This part presses a transformer onto an upright heat sink, so that the core sheds its heat. Sizes are from the transformer's centre on the sink's face.
- Core: 62 mm long (horizontal), 21.65 mm thick (vertical), 59.8 mm high off the sink. The height can be 1.3 mm out, the length 0.4 mm and the thickness 0.45 mm.
- A foam pad, 60 x 19 x 6 mm, lies on top and should be squeezed to about 4 mm.
- The coil is 43.2 mm across, its axis 29.9 mm above the sink. Its leads pass the core's ends from 12.8 mm above and below the centre line.
- The transformer weighs about 0.4 kg (0.27 kg of it ferrite) and must not slide down, even if the pad's grip fails.
- The sink has M4 threads 43 mm to each side. Its face is free to 51 mm each side, and up to 74 mm above it.
- 40,000 a year, in a dry housing.

The clamp is a strip bent to a hat: two feet on the sink, two legs and a roof. The feet seat hard, so the leg height, not the screw torque, sets the pad's squeeze. The roof's underside is 63.8 mm above the sink, which leaves 4 mm for the pad. Over a core 1.3 mm too low the gap is 5.3 mm, and the 6 mm pad still presses.

The legs stand 63.2 mm apart, 0.6 mm from each end of the core. They are 19 mm wide, so their edges stay 3.3 mm from the leads. Two tabs, 40 mm long, are bent down from the roof above and below the core, with 0.6 mm of play each. They overlap it by almost 7 mm and catch the transformer if it slides, yet stay 4 mm from the coil.

Both gaps are sized for the largest core and for the brake, which can miss either by 0.3 mm. With legs 62.6 mm apart, the longest core, 62.4 mm, would have 0.1 mm at each end, and with tabs 22.25 mm apart the thickest, 22.1 mm, would have less than 0.1 mm on each side, so some clamps would jam. The tabs therefore stand 22.85 mm apart. Bent 0.3 mm too narrow, the clamp still leaves the largest core 0.25 mm at each leg and 0.2 mm at each tab.

Aluminium 5052 of 1.5 mm takes these bends at a 1.5 mm inside radius and stays bare in the dry housing. The blank is pierced and cut in one stroke, then bent on a brake.

CAD program (build123d, mm):

```python
"""Transformer clamp. z = 0 is the sink's face, z points away from it, and y is up."""

from build123d import *

LIGHT_SHEET = 1.5  # the clamp's thickness
WIDE = {3: 4, 4: 5, 5: 6}  # clearance holes across bends and in long patterns
ETD_W, ETD_HALF, ETD_LEG, ETD_WINDOW, ETD_WINDOW_H = ETD_59 = 59.8, 31, 21.65, 44.7, 22.2  # IEC 63093-6
PAD_GAP = 4
CLAMP_W, CLAMP_SPAN, CLAMP_L, CLAMP_HOLES = 19, 2 * ETD_HALF + 1.2, 98, 86  # both spans clear the largest core, 62.4 x 22.1, and the brake's error
CLAMP_TAB_L, CLAMP_TAB_H, CLAMP_TAB_SPAN = 40, 11.5, ETD_LEG + 1.2


def folded(plane, line, thickness):
    """The section of a sheet whose middle follows the line, bent with an inside radius of one thickness."""
    with BuildSketch(plane) as section:
        with BuildLine():
            FilletPolyline(*line, radius=1.5 * thickness)
        trace(line_width=thickness)
    return section.sketch


CLAMP_HALF = [
    (CLAMP_L / 2, LIGHT_SHEET / 2),
    ((CLAMP_SPAN + LIGHT_SHEET) / 2, LIGHT_SHEET / 2),
    ((CLAMP_SPAN + LIGHT_SHEET) / 2, ETD_W + PAD_GAP + LIGHT_SHEET / 2),
]
CLAMP_LINE = [(-x, z) for x, z in CLAMP_HALF] + CLAMP_HALF[::-1]
CLAMP_TAB_LINE = [(s * (CLAMP_TAB_SPAN + LIGHT_SHEET) / 2, CLAMP_HALF[2][1] - drop) for s, drop in ((-1, CLAMP_TAB_H), (-1, 0), (1, 0), (1, CLAMP_TAB_H))]

with BuildPart() as clamp:
    extrude(folded(Plane.XZ, CLAMP_LINE, LIGHT_SHEET), amount=CLAMP_W / 2, both=True)
    extrude(folded(Plane.YZ, CLAMP_TAB_LINE, LIGHT_SHEET), amount=CLAMP_TAB_L / 2, both=True)
    with GridLocations(CLAMP_HOLES, 0, 2, 1):
        Hole(WIDE[4] / 2)

result = clamp.part
```
